- Part of the stalk that hangs a welding torch under a robot's tool flange. Datum: the joint with the piece above, z = 0, z upward.
- Above: a Ø40 face with a Ø20 recess 5 mm deep, and a Ø4 pin at radius 15, 180°, standing 4 mm proud.
- Below: a ring that carries the torch. Bore Ø40, outside Ø68, 35 mm high, its top at z = −42. Its Ø4.1 pin hole is at radius 27, 180°, and needs a pin.
- From beneath, a cover's boss fills the ring's bore up to z = −67.
- One M10 screw on the axis pulls the stack together with about 20 kN.
- Load: 100 N of contact at the wire's tip, 0.4 m below z = 0.
- Heat and spatter from the arc.
- 4,000 a year.

The contact force bends the upper joint with 100 × 0.4 = 40 Nm. On a face Ø40 outside and Ø20 inside, 20 kN of screw force resists 20 × 6.25 = 125 Nm before the joint starts to open, so one central screw is enough.

The outside grows from the Ø40 neck to a Ø76 foot, wider than the Ø68 of the ring. The neck stays straight for 6 mm, and a 20 mm radius leads into the cone. Bending there is under 7 MPa.

A short spigot centres the piece in the recess above. Below, a Ø39.96 stub, 24.5 mm long, centres the ring. It ends 0.5 mm short of the cover's boss, so that the screw squeezes the ring and not the stub. The upper pin hole is a loose Ø4.1; the lower is reamed Ø4 and holds its pin. It is all turned, in 6061-T6, with an Ø11 bore for the screw, and painted black.

CAD program (CadQuery, mm):

```python
"""Holder lower cone.

Here z = 0 is the face of the robot's tool flange, z upward; the brief's datum, the joint with the piece above, lies at z = -55.
"""

import cadquery as cq

LEAD_IN = 0.5
SLIP = 0.02  # pilots, on the radius
CLEARANCE = {3: 3.4, 4: 4.5, 5: 5.5, 6: 6.6, 8: 8.5, 10: 11}
GAP = 0.5
WAIST_R = 20
WAIST_Z = -55
FLARE_R = 38
FLARE_Z = -97
EYE_HEIGHT = 35
STUB_R, END_BOSS, CONE_SPIGOT_R, WAIST_PIN_AT, EYE_PIN_AT = 20, 10, 10, 15, 27

bore, foot = CLEARANCE[10] / 2, FLARE_Z - EYE_HEIGHT + END_BOSS + GAP
top = WAIST_Z + 4
spigot_r, stub_r = CONE_SPIGOT_R - SLIP, STUB_R - SLIP
neck_z = WAIST_Z - 12

profile = [
    (bore, top),
    (spigot_r - LEAD_IN, top),
    (spigot_r, top - LEAD_IN),
    (spigot_r, WAIST_Z),
    (WAIST_R, WAIST_Z),
    (WAIST_R, neck_z),
    (FLARE_R, FLARE_Z + 3),
    (FLARE_R, FLARE_Z + LEAD_IN),
    (FLARE_R - LEAD_IN, FLARE_Z),
    (stub_r, FLARE_Z),
    (stub_r, foot + 1),
    (stub_r - 1, foot),
    (bore, foot),
]

piece = (
    cq.Workplane("XZ")
    .polyline(profile)
    .close()
    .revolve(360, (0, 0, 0), (0, 1, 0))
    # round the neck, where the waist runs into the flare
    .edges(cq.selectors.BoxSelector((-1, -1, neck_z - 0.1), (1, 1, neck_z + 0.1)))
    .fillet(20)
)

# pin holes: drilled in the waist joint, reamed in the flare's underside
waist_pin = cq.Workplane("XY", origin=(-WAIST_PIN_AT, 0, WAIST_Z)).circle(4.1 / 2).extrude(-5)
eye_plane = cq.Workplane("XY", origin=(-EYE_PIN_AT, 0, FLARE_Z))
eye_pin = eye_plane.circle(4 / 2).extrude(6)
eye_pilot = eye_plane.circle(4 / 2 - 0.1).extrude(6 + 0.6, combine=False)

result = piece.cut(waist_pin).cut(eye_pin).cut(eye_pilot)
```
